Each leg of a workshop stand ends in a levelling screw, and we need the foot that it stands on. The screw is an M12 hexagon bolt, head down: 18 mm across flats, 7.5 mm high, with the shank pointing up. The shoulder under its head is 31 mm above the floor.

The user turns the foot by hand to level the stand, and the bolt must turn with it and never pull out. A jam nut comes down to 36 mm above the floor, so keep below 35.5 mm. Width is limited to 100 mm.

It carries 4.2 kN on concrete, in coolant and among chips, and shouldn't scratch a painted floor. We use 8,000 a year, enough to pay for a tool.

The bolt must turn with the foot and stay in it, so the foot is moulded round the head. The hexagon carries the torque, and 3 mm of nylon above the head keeps it in. PA6 stands up to coolant and is kind to paint.

The shape is a hollow cone, 80 mm across the sole for grip and 34 mm high. Its wall is 3 mm, because a solid block would sink and cool slowly. Under the head a hollow post, 19 mm outside and 13 mm inside, goes straight down to the floor. Even alone it would see 4.2 kN / 151 mm² = 28 MPa. Eight ribs, 1.4 mm thick at the sole, join it to the cone and spread the load.

All hollows open downward with draft, so the tool parts at the sole and needs no slides.

The model, in FreeCAD:

```python
"""Foot pad. A hollow, ribbed cone, moulded over the hexagon head of its stem."""

import math

import FreeCAD as App
import Part
from FreeCAD import Vector

DRAFT, MOULD_R = 1, 0.5  # walls and inside corners of the foot pad
M8, M10, M12 = 8, 10, 12
FLATS = {M8: 13, M10: 16, M12: 18}
HEAD_H = {M8: 5.3, M12: 7.5}  # ISO 4017
STEM_L = 50
PAD_D, PAD_TOP_D, PAD_H, PAD_RIM = 80, 40, 34, 3
PAD_WALL, PAD_BOSS_D, PAD_POST_D, RIBS, RIB_T = 3, 25, 19, 8, 1.4
STEM_Z = PAD_H - PAD_WALL
TAPER = math.tan(math.radians(DRAFT))
X, Z = Vector(1, 0, 0), Vector(0, 0, 1)


def turned(*points):
    """Solid of revolution about Z, from the (radius, height) corners of its section."""
    outline = [Vector(r, 0, z) for r, z in points]
    face = Part.Face(Part.makePolygon(outline + outline[:1]))
    return face.revolve(Vector(0, 0, 0), Z, 360)


def circles(shape):
    return [e for e in shape.Edges if isinstance(e.Curve, Part.Circle)]


def pad_cone():
    return turned((0, 0), (PAD_D / 2, 0), (PAD_D / 2 - PAD_RIM * TAPER, PAD_RIM), (PAD_TOP_D / 2, PAD_H),
                  (0, PAD_H))


def hexagon(flats, height):
    body = Part.makeCylinder(0.6 * flats, height)
    body = body.makeChamfer(0.11 * flats, circles(body))
    radius = flats / 2 / math.cos(math.radians(30))
    angles = [math.radians(30 + 60 * i) for i in range(7)]
    outline = Part.makePolygon([Vector(radius * math.cos(a), radius * math.sin(a), 0) for a in angles])
    return body.common(Part.Face(outline).extrude(Vector(0, 0, height)))


def make_hex_bolt(size, length):
    shank = Part.makeCylinder(size / 2, length, Vector(0, 0, -length))
    return hexagon(FLATS[size], HEAD_H[size]).fuse(shank)


def rib_outline(start, length, grow, z):
    x0, x1, y = start - grow, start + length + grow, RIB_T / 2 + grow
    return Part.makePolygon([Vector(x0, -y, z), Vector(x1, -y, z), Vector(x1, y, z), Vector(x0, y, z),
                             Vector(x0, -y, z)])


rim, top, boss, post = PAD_D / 2, PAD_TOP_D / 2, PAD_BOSS_D / 2, PAD_POST_D / 2
across = PAD_WALL / math.sin(math.atan2(PAD_H - PAD_RIM, rim - top))  # the cone's wall, measured level
shoulder = rim - PAD_RIM * TAPER
floor = STEM_Z - HEAD_H[M12] - PAD_WALL

# ribs
grow = STEM_Z * math.tan(math.radians(DRAFT / 2))
rib = Part.makeLoft([rib_outline(post - RIB_T, rim, 0, 0), rib_outline(post - RIB_T, rim, grow, STEM_Z)], True, True)
ribs = [rib.rotated(Vector(0, 0, 0), Z, i * 360 / RIBS) for i in range(RIBS)]

# the hollow between post and wall, with rounded corners at its top and around the post
hollow = turned((post, 0), (post + floor * TAPER, floor), (boss, floor),
                (boss + (STEM_Z - floor) * TAPER, STEM_Z), (top - PAD_WALL / 2, STEM_Z),
                (shoulder - across, PAD_RIM), (rim - PAD_WALL, 0))
rounded = [e for e in circles(hollow)
           if e.Curve.Center.z > floor - 0.01 and abs(e.Curve.Radius - boss) > 0.01]
hollow = hollow.makeFillet(2 * MOULD_R, rounded)
pockets = hollow.cut(ribs)

# the hollow inside the post
bore = Part.makeCone(post - PAD_WALL, post - PAD_WALL - floor * TAPER, floor)
bore = bore.makeFillet(2 * MOULD_R, [e for e in circles(bore) if e.Curve.Center.z > floor - 0.01])

# the cone
pad = pad_cone().cut(pockets).cut(bore)

bolt = make_hex_bolt(M12, STEM_L)
bolt = bolt.transformed(App.Placement(Vector(0, 0, STEM_Z), App.Rotation(X, 180)).toMatrix())
pad = pad.cut(bolt)

result = pad
Part.show(result)
```
